Used filter paper and wet grinding sludge drop off the end of a coolant filter into a small bin on castors. We need the bin's body: floor and two side walls. Two flat plates will be welded on to close its ends.

- The paper is 600 mm wide. The operator rolls the bin in under it and centres it by eye. The bin must hold at least 30 L.
- Heights from the hall floor: the bin's underside is at 70 mm, and the filter's lowest part above it is at 313 mm.
- Each side wall carries two welded steel castor brackets, 207 mm apart, with their middles 80 mm from the outer face of one end plate and 40 mm from that of the other. They bear on the wall over a width of 56 mm, from 120 to 160 mm above the floor.
- The castors swivel 50 mm outside the wall, with 25 mm of trail. Full, the bin weighs 60 kg. The two castors that are 80 mm from an end take 175 N each, the other two 120 N.
- The contents are wet with water-based coolant.
- 40 a year.

One sheet with two bends makes floor and walls, so the only seams that must hold liquid are those at the end plates. Laser cutting and folding suit 40 a year, and S235 welds readily to the brackets. It is powder coated after welding, against the wet sludge.

The trough is 640 mm wide outside, which leaves 17 mm beside the paper on each side once the operator has centred the bin. With walls 175 mm high and a length of 323 mm it holds 634 x 323 x 172 mm = 35 L.

The castors set the thickness. With the wheel trailing outward, the larger load of 175 N acts about 77 mm from the middle of the wall, and this moment passes through the lower bend into the floor. If only the bracket's 56 mm width carries it, 3 mm sheet sees 175 x 77 x 6 / (56 x 3²) = about 160 MPa. The same sum for 2 mm gives about 360 MPa, above the yield of 235 MPa.

The part in OpenSCAD (millimetres):

```openscad
// Bin trough. z = 0 is its underside, 70 mm above the hall floor.
// y = 0 is the outer face of one end plate; BIN's length includes both plates, each SHEET thick.

$fn = 96;

SHEET = 2;
PLATE = 3;
BIN = [640, 327, 175];
eps = 0.01;


// An upright rectangle with its two lower corners rounded.
module round_bottomed(width, height, radius) {
    hull() {
        for (x = [radius, width - radius])
            translate([x, radius]) circle(r = radius);
        translate([0, radius]) square([width, height - radius]);
    }
}


// A sheet folded up at both sides, with inside radii of one thickness.
module trough_walls(width, height, t) {
    difference() {
        round_bottomed(width, height, 2 * t);
        translate([t, t])
            round_bottomed(width - 2 * t, height - t + eps, t);
    }
}


translate([0, BIN[1] - SHEET, 0])
    rotate([90, 0, 0])
        linear_extrude(height = BIN[1] - 2 * SHEET)
            trough_walls(BIN[0], BIN[2], PLATE);
```
